A tilting plate hangs on one cross shaft, and this is it. Measure everything from the machine's mid-plane, along the shaft.

On each side a fixed frame head stands from 110 to 140 mm. Its 20 mm bore is chamfered 0.5 mm at both ends. An M5 set screw in each head keeps the shaft from turning. Outside it, after a 2 mm shim, the plate's lug turns on a 20 mm bronze bush from 142.1 to 162.1 mm. The shaft must also keep the two heads at their distance.

The plate swings through 90° at about 20°/s. If the cylinder that tilts it stalls at full force, the hinge takes 4.1 kN, shared by both lugs. The air is dusty and the bushes are oil-soaked. Heads and lugs are slid on from the ends. We build ten machines a year, with one shaft each.

Each lug loads the shaft with 2.05 kN, 12.1 mm outside its head. That is 25 N m, and on a 20 mm journal 32 MPa. Strength is easy; wear against bronze in dust matters more. So I take 42CrMo4 with ground and hard-chromed journals. Bush pressure is 2,050 / (20 × 20) = 5 MPa.

The middle is left at 25 mm. Its shoulders, 220 mm apart, set the distance between the heads without spacers.

The journals are ground to 19.91 mm and plated to 19.95, which leaves 0.05 mm of running play. Centre holes in both ends let them be ground between centres, so they share one axis. A small undercut at each shoulder gives the wheel its run-out. Its fillet stands 0.07 mm proud of the shoulder at the edge of the head's bore; the bore's chamfer clears it, so the head seats fully.

The shaft is 324.2 mm long and ends flush with the lugs. Chamfers of 1 mm at its tips lead heads and bushes on.

The part in CadQuery (millimetres):

```python
"""Hinge shaft."""

import math
import cadquery as cq

RUN = 0.05  # play of a journal in its bush
END_PLAY = 0.1  # each side of the shimmed hinge
CHROME = 0.02  # thickness of the plating on the journals
UNDERCUT_R, UNDERCUT_DEPTH = 0.5, 0.2  # run-out for the wheel at a ground shoulder
LEAD_IN = 0.5
DECK_W = 280
FRAME_T = 30
SHAFT_D, PIVOT_D, CENTRE_D = 25, 20, 4
BUSH_L = 20
SHIM_T = 2
FRAME_Y = (DECK_W - FRAME_T) / 2
LUG_Y = DECK_W / 2 + SHIM_T + END_PLAY + BUSH_L / 2
PLATE_W = 2 * LUG_Y + BUSH_L

C = LEAD_IN  # chamfer in the turned section below; it takes 2 C off a diameter
JOURNAL_D, SHAFT_SHOULDER, SHAFT_END = PIVOT_D - RUN, FRAME_Y - FRAME_T / 2, PLATE_W / 2
SHAFT_JOURNAL_D = JOURNAL_D - 2 * CHROME  # as ground, before it is plated

journal_r = SHAFT_JOURNAL_D / 2
undercut_x = journal_r + UNDERCUT_R - UNDERCUT_DEPTH  # centre of the undercut's arc
undercut_z = SHAFT_SHOULDER + UNDERCUT_R
undercut_end = undercut_z + math.sqrt(UNDERCUT_R**2 - (undercut_x - journal_r) ** 2)

half_shaft = (
    cq.Workplane("XZ")
    .lineTo(SHAFT_D / 2, 0)
    .lineTo(SHAFT_D / 2, SHAFT_SHOULDER - C)
    .lineTo(SHAFT_D / 2 - C, SHAFT_SHOULDER)
    .lineTo(undercut_x, SHAFT_SHOULDER)
    .threePointArc((undercut_x - UNDERCUT_R, undercut_z), (journal_r, undercut_end))
    .lineTo(journal_r, SHAFT_END - 2 * C)
    .lineTo(journal_r - 2 * C, SHAFT_END)
    .lineTo(CENTRE_D / 2, SHAFT_END)
    .lineTo(0, SHAFT_END - CENTRE_D / 2 * math.sqrt(3))  # 60 degree centre
    .close()
    .revolve(360, (0, 0), (0, 1))
)

shaft = half_shaft.mirror("XY", union=True).clean()

result = shaft
```
